Please design the upper housing of a robot's forearm, the part that people see and touch. Datum: the elbow's axis, x along the forearm, heights from the arm's underside. The upper arm beside it is 36 mm high.

A cast frame carries the forearm to x 168. Its lug lies over the elbow, 36.6 mm wide, and runs level into a trough at y -26, 18 mm wide at x 22 and 16.9 mm at x 168. Its top is at 33.8. Screws come up through the trough's floor, top at 17.5, at x 50, 105 and 160. Lug screw heads reach 35.4, at radius 13 (10, 130, 250 degrees). Hose and lead bend over the elbow's middle. A 35 mm cap covers all this.

The upper arm's barrel ends at height 28. A cover closes the underside; its nose is 42 mm across at x 254. There a rack stops against the roof at 34 with up to 15 N, and a sensor board hangs at 19, by a screw at x 260.9, y -34. The cover's nose screw comes up at x 268, y -26, through a post whose top is at 14. A hand may press 15 N on the tip. 10,000 a year.

Hands will knock this part, so it is moulded in PC-ABS, with 2 mm walls and 1 degree of draft, open below. The roof at 36 lines up with the upper arm, and its inside at 34 is the rack's upper stop.

The bar tapers from 23.4 to 21.6 mm, close round the frame, and swells to 42 mm over the nose. Past the frame the shell carries the tip, not counting the cover's help: 15 N x 86 mm = 1.3 N m over about 1,100 mm³ is 1.2 MPa.

At the elbow only a lid remains, ending at 28.5, just above the barrel. The bar's end below it is left open, because a wall there could not pass the frame's lug when the shell is lowered on. The cover fills the gap, along seams that lean 3 degrees so that the mould can shut on them.

Bosses from the roof meet the trough's floor, the nose screw's post and the sensor board, and take thread-forming screws from below. Holes for the lug screws, hose and lead sit in a 0.5 mm recess, and the cap hides them.

The model, in build123d:

```python
"""Forearm shell. Here z counts from the table, and the arm's underside is at z 89."""

import math
from build123d import *

DRAFT, RIB_DRAFT = 1, 0.5
SHUT_OFF, INSIDE_R = 3, 1  # lean of an opening's edges where the mould's halves meet, and the round in a shell's corners
ARM_Z0, ARM_Z1, ARM_WALL, ARM_EDGE_R = 89, 125, 2, 1.2
LUG_Z = 117.5
LUG_D = 41
LUG_BLEND = 12
ROOT, TIP, ROOT_W, WRIST_W, TIP_D, TIP_BLEND = (22, -26), (254, -26), 23.4, 21.6, 42, 25
CAP_D = 35
CAP_SUNK = 0.5
HOME_HOLE = 8
DRUM_SCREW_R = 13
DRUM_SCREW_ANGLES = (10, 130, 250)
BEAM_Z = 104
BEAM_FLOOR = 2.5
LUG_SEAT_D = 5.6
LUG_HOLE_D, LUG_WAY_W, LUG_WAY_L = 14, 9, 16
FORE_SCREWS_X, NOSE_SCREW, NOSE_SCREW_Z = (50, 105, 160), (14, 0), 103
ROOT_SEAM_X = 35.5
ROOT_SEAM_ANGLE = 245
LIFT_HOME = (6.9, 0, 108)
ST22 = (1.75, 5, 2.4, 4.6)
ST29 = (2.3, 6, 3.2, 6)
CUT = Mode.SUBTRACT


def polar(r, angle, about=(0, 0)):
    return (about[0] + r * math.cos(math.radians(angle)), about[1] + r * math.sin(math.radians(angle)))


def heading(a, b):
    return math.degrees(math.atan2(b[1] - a[1], b[0] - a[0]))


def shifted(points, by):
    return [(x + by[0], y + by[1]) for x, y in points]


def circles(points, d):
    with BuildSketch(mode=Mode.PRIVATE) as s:
        with Locations(*points):
            Circle(d / 2)
    return s.sketch


def panel(x0, x1, y0, y1, r=0):
    with BuildSketch(mode=Mode.PRIVATE) as s:
        with Locations(((x0 + x1) / 2, (y0 + y1) / 2)):
            RectangleRounded(abs(x1 - x0), abs(y1 - y0), r) if r else Rectangle(abs(x1 - x0), abs(y1 - y0))
    return s.sketch


def centred(at, w, h, r=0):
    return panel(at[0] - w / 2, at[0] + w / 2, at[1] - h / 2, at[1] + h / 2, r)


def slots(points, d, travel, angle=0):
    with BuildSketch(mode=Mode.PRIVATE) as s:
        with Locations(*points):
            SlotCenterToCenter(travel, d, rotation=angle)
    return s.sketch


def rounded(corners):
    """A polygon from corners (x, y) or (x, y, radius), counter-clockwise."""
    with BuildSketch(mode=Mode.PRIVATE) as s:
        Polygon(*[c[:2] for c in corners], align=None)
        for c in corners:
            if c[2:]:
                fillet(s.vertices().sort_by_distance((c[0], c[1], 0))[0], c[2])
    return s.sketch


def drafted(sketch, a, b, draft, on):
    solids = []
    for face in sketch.faces():
        face = face if face.normal_at().Z > 0 else -face
        solid = Solid.extrude_taper(face, (0, 0, abs(b - a)), draft) if draft else Solid.extrude(face, (0, 0, abs(b - a)))
        solids.append(on.offset(a).location * (solid if b > a else solid.mirror(Plane.XY)))
    return solids


def along_z(sketch, z0, z1, draft=0, mode=Mode.ADD):
    """Extrudes a sketch in x and y from z0 to z1; its sides lean in by the draft on the way."""
    add(drafted(sketch, z0, z1, draft, Plane.XY), mode=mode)


def pilots(along, points, screw, mouth, floor):
    """Cored holes for thread-forming screws."""
    along(circles(points, screw[0]), mouth, floor, RIB_DRAFT, CUT)


def grown(size, length, draft):
    """What a size across two drafted faces has become over a length."""
    return size + 2 * abs(length) * math.tan(math.radians(draft))


DRUM_SCREWS = [polar(DRUM_SCREW_R, a) for a in DRUM_SCREW_ANGLES]
FORE_SCREWS = [(x, TIP[1]) for x in FORE_SCREWS_X]


def pierce(holes, z0, z1):
    for points, d, *slot in holes:
        along_z(slots(points, d, *slot) if slot else circles(points, d), z0, z1, mode=CUT)


def hull(a, ra, b, rb):
    """The four corners between two circles, on their common tangents."""
    turn = math.degrees(math.acos((ra - rb) / math.dist(a, b)))
    way = heading(a, b)
    return [polar(ra, way - turn, a), polar(rb, way - turn, b), polar(rb, way + turn, b), polar(ra, way + turn, a)]


def fore_outline(inset, lug=False):
    root_r, ring_r = ROOT_W / 2 - inset, LUG_D / 2 + grown(0, LUG_Z - ARM_Z0, DRAFT) / 2 - inset
    with BuildSketch(mode=Mode.PRIVATE) as s:
        bar = hull(ROOT, root_r, TIP, WRIST_W / 2 - inset)
        add(rounded(bar))
        add(circles([ROOT], 2 * root_r))
        add(circles([TIP], TIP_D - 2 * inset))
        fillet(s.vertices().filter_by_position(Axis.X, TIP[0] - TIP_D, TIP[0] - 5), TIP_BLEND + inset)
        if lug:
            add(rounded([*hull((0, 0), ring_r, ROOT, root_r)[:2], bar[3], polar(ROOT[0], heading(bar[2], bar[3]), bar[3])]))
            Circle(ring_r)
            fillet(s.vertices().sort_by_distance((ring_r / 2, ROOT[1] + root_r, 0))[0], LUG_BLEND + inset)
    return s.sketch


def fore_body(inset):
    """The bar and the lug, both over the whole height; root_notch then leaves the lug as a lid over the elbow."""
    with BuildPart(mode=Mode.PRIVATE) as p:
        along_z(fore_outline(inset, True), ARM_Z0, ARM_Z1 - inset, DRAFT)
        fillet(p.edges().group_by(Axis.Z)[-1], INSIDE_R if inset else ARM_EDGE_R)
    return p.part


LUG_WAY = heading((0, 0), ROOT)


def root_notch(less=0, mode=Mode.ADD):
    """The end of the bar that faces the barrel: the shell is open here, and the cover closes it. Both seams cross the wall squarely, and lean."""
    x, middle = ROOT_SEAM_X - less, polar(less, ROOT_SEAM_ANGLE - 90, ROOT)
    outside = polar(ROOT_W, ROOT_SEAM_ANGLE, middle)
    along_z(rounded([(x, middle[1]), (x, LUG_D), (-LUG_D, LUG_D), (-LUG_D, outside[1]), outside, middle]), ARM_Z0, LUG_Z, SHUT_OFF, mode)


roof = ARM_Z1 - ARM_WALL
nose_screw, home_screw = shifted([NOSE_SCREW], TIP), shifted([(LIFT_HOME[0], -HOME_HOLE)], TIP)
with BuildPart() as p:
    add(fore_body(0))
    add(fore_body(ARM_WALL), mode=CUT)
    root_notch(mode=CUT)
    # bosses
    for points, screw, z in ((FORE_SCREWS, ST29, BEAM_Z + BEAM_FLOOR), (nose_screw, ST22, NOSE_SCREW_Z), (home_screw, ST22, LIFT_HOME[2])):
        along_z(circles(points, screw[1] + 0.2), roof, z, RIB_DRAFT)
        pilots(along_z, points, screw, z, min(roof, z + 16))
    # under the cap, the roof makes way for the heads of the lug screws and the bend of hose and lead
    pierce([(DRUM_SCREWS, LUG_SEAT_D), ([(0, 0)], LUG_HOLE_D)], roof, ARM_Z1)
    along_z(centred((LUG_WAY_L / 2, 0), LUG_WAY_L, LUG_WAY_W, 2).rotate(Axis.Z, LUG_WAY), roof, ARM_Z1, mode=CUT)
    pierce([([(0, 0)], CAP_D + 0.3)], ARM_Z1 - CAP_SUNK, ARM_Z1)

result = p.part
```
